A solid drone propeller blade in glass-filled nylon is too thick to mould soundly in one go, so it needs an insert that takes up the middle of its thickness and becomes one with it; 1,600 a year. From the rotor's axis, the finished blade has an eye 34 mm across and 13 mm thick around a 12.2 mm hole at 38 mm, then is 12 mm thick with a 35 mm chord at 66 mm, 10 and 58 at 130 mm, 7.7 and 66 at 280 mm, 5.3 and 50 at 440 mm, and 2 and 24 at the tip, 610 mm out. The insert must stay in place in the blade's mould while the melt rushes past it, and must share a pull of 5.1 kN at the root.

To fuse with the blade and shrink like it, the insert is the same glass-filled nylon. It is moulded first, from the root, and goes into the second mould while still warm.

Its thickness is 30 % of the blade's, so it is 3.9 mm at the eye and leaves about 4.5 mm for each skin. It starts 3 mm behind the leading edge and reaches back only to where the blade has thinned to 4 or 5 mm. It ends at 440 mm radius, where the blade is down to 5.3 mm and needs no core beyond. At the root it surrounds the pivot hole, so it carries its share of the pull.

Twenty-two tapered pips, 3 mm thick at the middle, stand through it in eleven pairs: one on the eye, 10 mm to either side of the hole's centre, and ten from 89 to 434 mm radius, at most 40 mm apart. They end flush with the blade's upper and lower surfaces, so the closed mould holds the core at mid-thickness where they stand. The pairs are spread along the chord, which also stops it from rolling.

Three pairs, at 89, 209 and 434 mm radius, would be too few to keep the core in place. In the longest gap, 225 mm, the core is only about 2 mm thick, and a few hundredths of a bar more melt pressure on one face would bend it against the mould's wall. Bending grows with the fourth power of the gap, so 40 mm instead of 225 mm makes the core about 1,000 times stiffer there. From the eye to the next pair it is 51 mm, but there the core is about 3.5 mm thick and bends less still.

CAD program (build123d, mm):

```python
"""Anticlockwise blade core."""

import math
from functools import cache
from build123d import *

BLADE_BUSH_D = 12
PROP_RADIUS, BLADE_PIVOT, BLADE_ROOT_D, BLADE_ROOT_T, SHANK_W, SHANK_L = 610, 38, 34, 13, 32, 28
BLADE_ROWS = [(50, 13, 28, 11.5, 0), (66, 15.5, 35, 12, 0), (95, 18, 42, 11.2, 6), (130, 22, 58, 10, 12), (168, 27, 76, 9.4, 13), (215, 27, 73, 8.6, 13), (280, 25, 66, 7.7, 12.5),
              (360, 23, 58, 6.6, 11.5), (440, 20, 50, 5.3, 10.5), (520, 18, 43, 4.1, 9.5), (570, 16, 38, 3.1, 8.5), (595, 13, 33, 2.5, 8), (PROP_RADIUS, 7, 24, 2, 8)]
BLADE_EDGE = 0.8  # land on the leading and trailing edges
CORE_SHARE, CORE_INSET, CORE_ROWS, PIPS_ALONG, PIP_D = 0.3, 3, BLADE_ROWS[:9], (0.2, 0.42), 3
PIP_RADII, EYE_PIP_Y = (89, 127, 165, 204, 242, 276, 316, 355, 395, 434), 10  # at most 40 mm apart, and clear of the core's rows; one more pair beside the pivot hole


def sin(degrees):
    return math.sin(math.radians(degrees))


def cos(degrees):
    return math.cos(math.radians(degrees))


def tan(degrees):
    return math.tan(math.radians(degrees))


def outline(points, plane=Plane.XY):
    """A face through corners (u, v) or (u, v, radius)."""
    edges, ends = [], []
    for k, corner in enumerate(points):
        before, at, after = (Vector(*points[(k + step) % len(points)][:2]) for step in (-1, 0, 1))
        if len(corner) < 3 or not corner[2]:
            ends.append((at, at))
            continue
        a, b = (before - at).normalized(), (after - at).normalized()
        half = a.get_angle(b) / 2
        reach = corner[2] / tan(half)
        ends.append((at + a * reach, at + b * reach))
        edges.append(Edge.make_three_point_arc(ends[-1][0], at + (a + b).normalized() * corner[2] * (1 / sin(half) - 1), ends[-1][1]))
    edges += [Edge.make_line(p[1], q[0]) for p, q in zip(ends, ends[1:] + ends[:1]) if (p[1] - q[0]).length > 1e-5]
    face = Face(Wire.combine(edges)[0])
    return plane * (face if face.normal_at().Z > 0 else -face)


def turned(profile):
    """A solid of revolution about z through corners (radius, z)."""
    return Solid.revolve(outline(profile, Plane.XZ), 360, Axis.Z)


def blade_point(row, u, side):
    """A point of a blade section, u of the chord behind the leading edge, between the upper (1) and the lower (-1) face. The blade lies along x from its pivot."""
    radius, lead, chord, thick, pitch = row
    swell = 3.08 * math.sqrt(u) * (1 - u) ** 1.5
    high = 0.16 * chord * u * (1 - u) * min(pitch / 10, 1) + side * (BLADE_EDGE + (thick - BLADE_EDGE) * swell) / 2
    y = lead - chord * u * cos(pitch)
    return Vector(radius - BLADE_PIVOT, y, y * tan(pitch) + high)


def blade_section(row, along=(0, 0.04, 0.12, 0.25, 0.4, 0.6, 0.8, 1), share=1):
    upper, lower = ([blade_point(row, u, side) for u in along] for side in (share, -share))
    steps = list(range(len(along)))
    return Wire([Edge.make_spline(upper, parameters=steps), Edge.make_line(upper[-1], lower[-1]), Edge.make_spline(lower[::-1], parameters=steps), Edge.make_line(lower[0], upper[0])])


def blade_row(radius):
    """The blade's measures at any radius, between those of the rows on either side."""
    low, high = next(pair for pair in zip(BLADE_ROWS, BLADE_ROWS[1:]) if pair[1][0] >= radius)
    part = (radius - low[0]) / (high[0] - low[0])
    return [a + (b - a) * part for a, b in zip(low, high)]


def core_section(row):
    """The core reaches back to where the blade has thinned to 4 or 5 mm."""
    _, _, chord, thick, _ = row
    start, end = CORE_INSET / chord, (thick + 10) / 30
    return blade_section(row, (start, (2 * start + end) / 3, (start + 2 * end) / 3, end), CORE_SHARE)


@cache
def whole_blade():
    """For a rotor that turns anticlockwise, seen from above."""
    r, half, w = BLADE_ROOT_D / 2, BLADE_ROOT_T / 2, SHANK_W / 2

    def shank(x, high):
        y = w - high * tan(1)
        return Wire.make_polygon([(x, w, 0), (x, y, high), (x, -y, high), (x, -w, 0), (x, -y, -high), (x, y, -high)])

    with BuildPart() as blade:
        add(Solid.make_loft([blade_section(row) for row in BLADE_ROWS]))
        add(Solid.make_loft([shank(0, half - 0.2), shank(r + 1, half - 0.2), shank(SHANK_L, 2.5)], ruled=True))
        add(turned([(0, -half), (r - 0.1, -half), (r, 0), (r - 0.1, half), (0, half)]))
        Cylinder(BLADE_BUSH_D / 2 + 0.12, 2 * BLADE_ROOT_T, mode=Mode.SUBTRACT)
    return blade.part


@cache
def core_with_long_pips():
    r, half = BLADE_ROOT_D / 2 - CORE_INSET, CORE_SHARE * BLADE_ROOT_T / 2
    with BuildPart() as core:
        add(Solid.make_loft([core_section(row) for row in CORE_ROWS], ruled=True))
        with BuildSketch():
            Circle(r)
            Rectangle(SHANK_L - 2, SHANK_W - 2 * CORE_INSET, align=(Align.MIN, Align.CENTER))
        extrude(amount=half, both=True)
        pips = [blade_point(blade_row(radius), u, 0) for radius in PIP_RADII for u in PIPS_ALONG]
        for at in [*pips, Vector(0, EYE_PIP_Y, 0), Vector(0, -EYE_PIP_Y, 0)]:
            add(Pos(at) * turned([(0, -8), (PIP_D / 2 - 0.3, -8), (PIP_D / 2, 0), (PIP_D / 2 - 0.3, 8), (0, 8)]))
    return core.part


@cache
def make_blade_core():
    with BuildPart() as core:
        add(core_with_long_pips())
        add(whole_blade(), mode=Mode.INTERSECT)
    return core.part


result = make_blade_core()
```
